- Job: the strip of a lute's round wooden bowl next to the rim, on the right.
- Datum: middle of the tail on the rim; x right, y toward the neck, z into the bowl. The rim plane is z = 0.
- Outer outline at the rim, from the datum along +x: arcs of R180 over 20°, R85 over 65°, R250 over 18° and R650 over 13°, then straight.
- The next strip meets it on the rim plane swung 6.25° about the line y = 435, z = 0. The outside is the outline swung about that line.
- Its left partner meets it at x = 0.
- The neck end is a plane through y = 396.4 on the rim, leaning 25° toward the neck with depth.
- A binding 2 mm wide and the soundboard sit on the rim edge.
- A string anchor 52 mm wide, centred on x = 0, hooks 4.5 mm down over the outside. It presses toward the neck with up to 350 N.
- A spruce block 68 mm wide, centred on x = 0, is glued to the inside at the tail, from the rim plane down.
- 300 a year.

The outline bends in one plane and the strip is narrow, so a flat leaf can be bent to it. I use 3 mm mahogany, bent hot. At the R85 arc the strain is 1.5/83.5 = 1.8 %.

The leaf stays flat across its inside, and the outside is faired to the swung surface. This thins the seams most at the tail, by 435 x (1 - cos 3.125°) = 0.65 mm, and leaves 2.35 mm there.

Both long edges are bevelled to their seam planes. The strip is 47 mm wide at the tail and about 4 mm at the neck. The tail end is cut on x = 0 to butt on its partner, and the other end follows the leaning neck plane.

The string anchor bears on 52 x 4.5 mm across the two partners. If they took all 350 N, the pressure would be 1.5 MPa. The spruce block behind is wider than the anchor, and keeps the thin strips and their butt joint from bending.

The model, in CadQuery:

```python
"""Right stave 1, the strip next to the rim. Its rim edge lies on z = 0."""

from math import cos, radians, sin, tan
import cadquery as cq

BOWL_L, PIVOT_Y = 400, 435
FORM = [(180, 20), (85, 65), (250, 18)]  # radius and angle of each arc of the bending form, from the tail
FORM += [(650, 13)]  # the run into the neck
SIDE_ANGLE = 25
SIDE_ROWS = 4
WALL = 3  # the leaf that a stave is bent from
ROW_ANGLE = SIDE_ANGLE / SIDE_ROWS
RIM_END = PIVOT_Y - (PIVOT_Y - BOWL_L) / cos(radians(SIDE_ANGLE))
PIVOT = (0, PIVOT_Y), (-1, PIVOT_Y)


def plan(inset, end=BOWL_L):
    """Half of what lies inside the rim, from tail to neck."""
    x, y, way = 0, inset, 0
    outline = cq.Workplane("XY").moveTo(x, y)
    for radius, angle in FORM:
        r = radius - inset
        cx, cy = x - r * sin(radians(way)), y + r * cos(radians(way))
        middle = radians(way + angle / 2)
        way += angle
        x, y = cx + r * sin(radians(way)), cy - r * cos(radians(way))
        outline = outline.threePointArc((cx + r * sin(middle), cy - r * cos(middle)), (x, y))
    return outline.lineTo(x + (end - y) / tan(radians(way)), end).lineTo(0, end).close()


def within_leaf(angle, inset=WALL):
    """The room inside a stave, which stays flat across, as it was bent."""
    room = plan(inset, BOWL_L + 2).extrude(BOWL_L, both=True).mirror("YZ", union=True)
    return room.rotate((0, PIVOT_Y, 0), (-1, PIVOT_Y, 0), angle)


# all that lies beyond the neck joint
neck = (
    cq.Workplane("XZ", origin=(0, RIM_END, 0))
    .rect(BOWL_L, BOWL_L)
    .extrude(-BOWL_L)
    .rotate((0, RIM_END, 0), (1, RIM_END, 0), -SIDE_ANGLE)
)

stave = (
    plan(0)
    .revolve(ROW_ANGLE, *PIVOT)
    .cut(within_leaf(ROW_ANGLE / 2))
    .cut(neck)
)

result = stave
```
